- Carries 75 A from a cable lug to the fixed contact of one breaker pole, and up to 10 kA for milliseconds. During a fault its field should push the moving arm away and drive the arc toward the terminal.
- Datum: pole centre at the case's back; the terminal lies at negative x, z points to the front.
- Lug: M8 bolt at x -56.5; the strap's underside rests at z 22.
- Case floor at z 5; the wall behind the terminal bay leaves a way down near x -44.
- One M3 screw comes through the floor from behind at x -33.
- Contact tip, 7.5 x 5 mm, is brazed on at x -24, z 12.6. The moving arm leads from there toward positive x.
- Arc chute walls stand 14.8 mm apart from z 9.3 up.
- 600,000 a year.

The field asks for current under the tip that runs against the arm's current. So the strap passes beneath the contact, curls round at x -19 and comes back to the tip. The two legs lie 3.8 mm apart, and the upper one runs on to x -31 as a runner for the arc.

Copper strip 14 x 1.9 mm gives 26.6 mm², or 2.8 A/mm² at 75 A, and leaves 0.4 mm to each chute wall. Inside bend radii equal the thickness, so the copper does not crack.

A progressive die pierces, bends and curls it, which suits 600,000 a year. The same die draws a collar 1.3 mm high for the M3 thread. That gives 3.2 mm of thread in 1.9 mm sheet, with no loose nut. The lug hole is 8.4 mm, and silver plating keeps the joint's resistance low.

CAD program (FreeCAD, mm):

```python
"""Line strap."""

import FreeCAD as App
import Part
from FreeCAD import Vector
from math import cos, radians, sin

LENGTH = 130
END = LENGTH / 2
SEAT = 22
FLOOR = 5
TERMINAL_X = 56.5
STRAP_T = 1.9
STRAP_W = 14
STRAP_LEG_X = 43
LINE_SCREW_X = -33
LUG_HOLE = 8.4
M3 = 3
COLLAR = 1.3
LOOP_X = -19
RUNNER_X = -31

STRAP_TOP, LOOP_TOP = SEAT + STRAP_T, FLOOR + 4 * STRAP_T


def point(x, z):
    """Point on the strap's near side."""
    return Vector(x, -STRAP_W / 2, z)


def bend(centre, radius, start, end):
    """Start, middle and end of an arc, with its angles in degrees."""
    x, z = centre
    angles = [radians(a) for a in (start, (start + end) / 2, end)]
    return [point(x + radius * cos(a), z + radius * sin(a)) for a in angles]


def profile(outline):
    """Face inside corners and arcs that straight lines join."""
    edges = []
    last = outline[-1][-1]
    for points in outline:
        edges.append(Part.LineSegment(last, points[0]).toShape())
        if len(points) == 3:
            edges.append(Part.Arc(*points).toShape())
        last = points[-1]
    return Part.Face(Part.Wire(edges))


def collars(part, thickness, xs):
    """Drawn collars tapped M3, in sheet that lies on the floor"""
    height = thickness + COLLAR
    for x in xs:
        base = Vector(x, 0, FLOOR)
        part = part.fuse(Part.makeCylinder((M3 + thickness) / 2, height, base))
        part = part.removeSplitter()
        part = part.cut(Part.makeCylinder(M3 / 2, height, base))
    return part


# centres of the bends, and their radii
palm_bend = (-STRAP_LEG_X - 2 * STRAP_T, SEAT - STRAP_T)
foot_bend = (-STRAP_LEG_X + STRAP_T, FLOOR + 2 * STRAP_T)
loop = (LOOP_X, FLOOR + 2 * STRAP_T)
inside, outside = STRAP_T, 2 * STRAP_T

strap = profile([
    [point(1 - END, SEAT)],
    [point(1 - END, STRAP_TOP)],
    bend(palm_bend, outside, 90, 0),
    bend(foot_bend, inside, 180, 270),
    # the loop back under the contact ends as the arc runner
    bend(loop, inside, -90, 90),
    [point(RUNNER_X, LOOP_TOP - STRAP_T)],
    [point(RUNNER_X, LOOP_TOP)],
    bend(loop, outside, 90, -90),
    bend(foot_bend, outside, 270, 180),
    bend(palm_bend, inside, 0, 90),
]).extrude(Vector(0, STRAP_W, 0))

strap = strap.cut(Part.makeCylinder(LUG_HOLE / 2, STRAP_T, Vector(-TERMINAL_X, 0, SEAT)))  # lug M8
strap = collars(strap, STRAP_T, [LINE_SCREW_X])

result = strap
Part.show(result)
```
